Crosswise wall in a drone's foam pod, between battery bay and camera bay. Heights are from the belly, x from the centreline, right positive.

- Pod: a groove takes the wall's edge; it is about 96 mm wide at height 67, with a flat floor at height 5.
- Battery tray: two tabs, 10 x 2 mm, at x ±12, underside at 32. Avionics tray: the same tabs at ±22, underside at 84. Removable shelf: the same at -4 and 28, underside at 106.
- Battery ahead of it: 50 mm wide, from height 36 to 73; the wall is its rear stop.
- Panel socket at x 21, height 96: body 21 x 10.4 mm, two M3 screws 32 mm apart. A radio receiver, 40 x 24 mm, is taped on at x -21, height 94.
- The canopy's rim passes at about height 108; it is open in the middle.
- Air and leads must pass.
- Load at 4 g: up to 14 N from the battery tray, 10 N from the avionics tray.
- 500 a year.

Two trays, a shelf, a socket and a receiver meet here, so one flat piece should place them all. Laser-cut 3 mm plywood does that in a single cut without tooling; it is varnished and glued into the pod's groove.

Each tray tab gets a slot with 0.2 mm of play on every side, so the tabs slide in freely and the pod's groove can hold the wall square while the epoxy sets. The top edge stops at height 106 to stay under the canopy's rim. Only the part that holds the shelf's slots rises to 113, through the rim's open middle.

Two windows pass air and leads: 80 x 37 mm in the middle and 46 x 15 mm near the floor. The large one starts at height 41, which leaves a strip 5 mm high behind the battery's lower edge as its stop. Above the window the wall stays solid behind the receiver, apart from the tray slots. The socket's opening is 21.4 x 10.8 mm, and its screws carry the pull when the plug is drawn.

The model, in build123d:

```python
"""Middle bulkhead. Carries the battery socket and the control receiver under the canopy.

Drawn lying flat: x is from the centreline, y is the height from the belly, and z runs aft from the battery's side.
POD's first column and the names in _Y are places along the pod; the names in _Z are heights.
"""

import math
from build123d import *

CUT = Mode.SUBTRACT
ON_BASE = (Align.CENTER, Align.CENTER, Align.MIN)
SLIP = 0.2
PLY, THIN_PLY = 3, 2
SLEEVE_D = 17
POD = [(485, 50, 64, 7, 57), (479, 40, 72, 16, 57), (460, 27, 85, 28, 57), (425, 16, 105, 38, 57), (352, 5, 140, 45, 60), (260, 0, 169, 50, 66),
       (185, -1.5, 178, 53, 70), (110, -1.5, 174, 54, 70), (0, -1.5, 164, 52, 72), (-100, 4, 155, 47, 73), (-170, 10, 144, 43, 71), (-230, 15, 122, 41, 64),
       (-275, 18, 84, 38, 50), (-324, 21, 51, 34, 37), (-400, 25, 59, 28, 42), (-560, 30, 67, 19, 49), (-690, 29, 77, 17, 54), (-760, 27, 81, 15, 56), (-822, 26, 82, 10, 56)]
POD_FULL, POD_WALL = 2.4, 4
ROOM_Y, FLOOR_Z = (-803, 469), 6
GROOVE = 1
FRONT_BULKHEAD_Y, MIDDLE_BULKHEAD_Y, SPAR_BULKHEAD_Y = 437, 237, -SLEEVE_D / 2 - PLY
BATTERY_TRAY_Z = 32
AVIONICS_TRAY_Z = 84
SHELF_Z = 106
BULKHEAD_TOP = {FRONT_BULKHEAD_Y: 48, MIDDLE_BULKHEAD_Y: SHELF_Z, SPAR_BULKHEAD_Y: 124}
TAB_W = 10
PANEL_Z = 96
SOCKET_X = 21
XT90 = (21, 10.4, 12)
XT90_SCREWS = (-16, 16)


def block(x, y, z, mode=Mode.ADD):
    """A box between two limits on each axis."""
    with Locations(tuple((a + b) / 2 for a, b in (x, y, z))):
        Box(*(abs(b - a) for a, b in (x, y, z)), mode=mode)


def about(middle, size):
    return middle - size / 2, middle + size / 2


def peg(d, start, end, mode=Mode.ADD):
    """A cylinder from one point to another."""
    way = Vector(end) - Vector(start)
    with Locations(Plane(origin=start, z_dir=way)):
        Cylinder(d / 2, way.length, align=ON_BASE, mode=mode)


def arcs(points):
    """Arcs through an odd number of points."""
    for k in range(0, len(points) - 2, 2):
        ThreePointArc(*points[k:k + 3])


def even(rows, count):
    """Rows on curves that pass through the given ones and never overshoot them, closer together where they bend."""
    steps = [max(abs(v - u) for u, v in zip(a, b)) ** 0.6 for a, b in zip(rows, rows[1:])]
    rates = [[(v - u) / h for u, v in zip(a, b)] for a, b, h in zip(rows, rows[1:], steps)]
    slopes = [rates[0], *([2 * p * q / (p + q) if p * q > 0 else 0 for p, q in zip(a, b)] for a, b in zip(rates, rates[1:])), rates[-1]]
    out = []
    for i in range(count):
        s, k = i * sum(steps) / (count - 1), 0
        while k < len(steps) - 1 and s > steps[k]:
            s, k = s - steps[k], k + 1
        t, h = s / steps[k], steps[k]
        out.append([(1 + 2 * t) * (1 - t) ** 2 * a + t * (1 - t) ** 2 * h * p + t * t * (3 - 2 * t) * b + t * t * (t - 1) * h * q
                    for a, b, p, q in zip(rows[k], rows[k + 1], slopes[k], slopes[k + 1])])
    return out


def row_at(rows, station):
    """The row at a station between the given ones."""
    fine = sorted(even(rows, 300))
    a, b = next((a, b) for a, b in zip(fine, fine[1:]) if b[0] >= station - 1e-6)
    return [u + (v - u) * (station - a[0]) / (b[0] - a[0]) for u, v in zip(a, b)]


def pod_rows(wall):
    """The pod's rows, moved in by a wall."""
    rows, out = even(POD, 48), []
    for k, (y, belly, back, half, widest) in enumerate(rows):
        a, b = rows[max(k - 1, 0)], rows[min(k + 1, len(rows) - 1)]
        step = [wall * math.hypot(1, (b[i] - a[i]) / (b[0] - a[0])) for i in (1, 2, 3)]
        if wall <= 0 or y < ROOM_Y[1] + 5:
            out.append((y, belly + step[0], back - step[1], half - step[2], widest))
    return out


def pod_outline(y, wall):
    """The pod's section as 17 points of (x, z) for eight arcs."""
    _, belly, back, half, widest = row_at(pod_rows(wall), y)
    points = []
    for k in range(17):
        c, s = math.cos(k * math.pi / 8), math.sin(k * math.pi / 8)
        r = (abs(c) ** POD_FULL + abs(s) ** POD_FULL) ** (-1 / POD_FULL)
        points.append((half * r * c, widest + ((back if s > 0 else belly) - widest) * r * abs(s)))
    return points


def bulkhead_outline(y, plane=Plane.XY, play=0):
    with BuildSketch(plane) as outline:
        with BuildLine():
            arcs(pod_outline(y + PLY / 2, POD_WALL - GROOVE - play))
        make_face()
        with Locations((0, FLOOR_Z - GROOVE - play)):
            Rectangle(200, BULKHEAD_TOP[y] - FLOOR_Z + GROOVE + 2 * play, align=(Align.CENTER, Align.MIN), mode=Mode.INTERSECT)
    return outline.sketch


BATTERY_TABS, AVIONICS_TABS, SHELF_TABS = (-12, 12), (-22, 22), (-4, 28)


def tab_slots(places, z):
    with BuildSketch() as slots:
        with Locations(*[(x, z + THIN_PLY / 2) for x in places]):
            Rectangle(TAB_W + 2 * SLIP, THIN_PLY + 2 * SLIP)
    extrude(slots.sketch, PLY, mode=CUT)


def windows(*rows):
    """Lightening holes and cable ways: x, y, width, height."""
    with BuildSketch() as holes:
        for x, y, width, height in rows:
            with Locations((x, y)):
                RectangleRounded(width, height, min(width, height, 16) / 2 - 0.5)
    extrude(holes.sketch, PLY, mode=CUT)


with BuildPart() as bulkhead:
    extrude(bulkhead_outline(MIDDLE_BULKHEAD_Y), PLY)
    tab_slots(BATTERY_TABS, BATTERY_TRAY_Z)
    tab_slots(AVIONICS_TABS, AVIONICS_TRAY_Z)
    block((SHELF_TABS[0] - TAB_W, SHELF_TABS[1] + TAB_W), (SHELF_Z, SHELF_Z + 7), (0, PLY))
    tab_slots(SHELF_TABS, SHELF_Z)
    windows((0, 19, 46, 15), (0, 59.5, 80, 37))
    block(about(SOCKET_X, XT90[0] + 2 * SLIP), about(PANEL_Z, XT90[1] + 2 * SLIP), (0, PLY), CUT)
    for x in XT90_SCREWS:
        peg(3.4, (SOCKET_X + x, PANEL_Z, 0), (SOCKET_X + x, PANEL_Z, PLY), CUT)

result = bulkhead.part
```
